- Hides two linear actuators and a loose cable above a robot's gripper.
- Datum: output face of the forearm's twist drive, on its axis; z up toward the elbow.
- Forearm shell above: round, 83 mm across, ending at z = 3.2. The sleeve turns ±90° against it.
- Wrist frame: flat face at x = 19, with M3 threads at z = −20 and −54, on y = 0.
- Actuators: 28 mm across, centred on (−14, ±14.5), from z = −12 to −66. Their rods run on below; the heads of the link screws on them reach 35 mm from the axis, between z = −80 and −106.
- The cable's slack reaches 37.5 mm from the axis at z = −97.
- Wrist joint at z = −134: pitches ±25° about x and rolls ±30° about y. The gripper is fitted after the sleeve.
- Light knocks and daily wiping; 200 a year.

Because the gripper comes later, the sleeve can be one closed tube that slides on from below, with no seam. Because it turns against the forearm, it is round: 83 mm at the top, to match, with a 0.4 mm gap. It tapers to 80 mm at the mouth.

With a 2 mm wall, the inside is still about 38 mm in radius beside the cable's slack, and it clears the actuators by at least 4 mm and the screws on their rods by 3 mm.

Two posts grow inward from the wall to the frame's flat face. Their M3 screws stand one above the other, 34 mm apart, and their heads lie sunk in the posts.

The mouth ends at z = −121.5 in front and behind. It arches up by 11 mm at the two sides toward which the wrist rolls.

Powder printing in PA12 forms the long inward posts with the tube; paint finishes it.

CAD program (CadQuery, mm):

```python
"""Wrist sleeve."""

import cadquery as cq

CLEARANCE = {2: 2.4, 2.5: 2.9, 3: 3.4, 4: 4.5, 6: 6.6}
SMALL_LENGTH = 56
TWIST_Z = -60
WRIST_SPINE = 19
WALL = 2
SEAM = 0.4
POST = 9
POST_FLOOR = 3
WELL = 6.2
FOREARM_END = -112.8
SLEEVE = 83
SLEEVE_MOUTH = 80
SLEEVE_END = -122
SLEEVE_SCALLOP = 11
SLEEVE_FIXINGS = [(0, -20), (0, -54)]

top = FOREARM_END - SEAM - TWIST_Z + SMALL_LENGTH


def cone(wall):
    """The solid inside the sleeve's outer face, drawn in by wall."""
    return (
        cq.Workplane("XZ")
        .polyline([(0, top), (SLEEVE / 2 - wall, top), (SLEEVE_MOUTH / 2 - wall, SLEEVE_END), (0, SLEEVE_END)])
        .close()
        .revolve(360, (0, 0, 0), (0, 1, 0))
    )


def rods(x, diameter):
    """Round bars at the fixings, from x out past the wall."""
    return (
        cq.Workplane("YZ", origin=(x, 0, 0))
        .pushPoints(SLEEVE_FIXINGS)
        .circle(diameter / 2)
        .extrude(SLEEVE / 2)
    )


# A shell, with posts that run from their places out to its wall
room = cone(WALL).cut(rods(WRIST_SPINE, POST))
sleeve = cone(0).cut(room)

radius = ((SLEEVE_MOUTH / 2) ** 2 + SLEEVE_SCALLOP ** 2) / (2 * SLEEVE_SCALLOP)
scallop = (
    cq.Workplane("XZ")
    .center(0, SLEEVE_END + radius + 0.5)
    .circle(radius)
    .extrude(50, both=True)
)
sleeve = sleeve.intersect(scallop)

# A sunk seat for each screw
result = (
    sleeve
    .cut(rods(WRIST_SPINE + POST_FLOOR, WELL))
    .cut(rods(WRIST_SPINE - 3, CLEARANCE[3]))
)
```
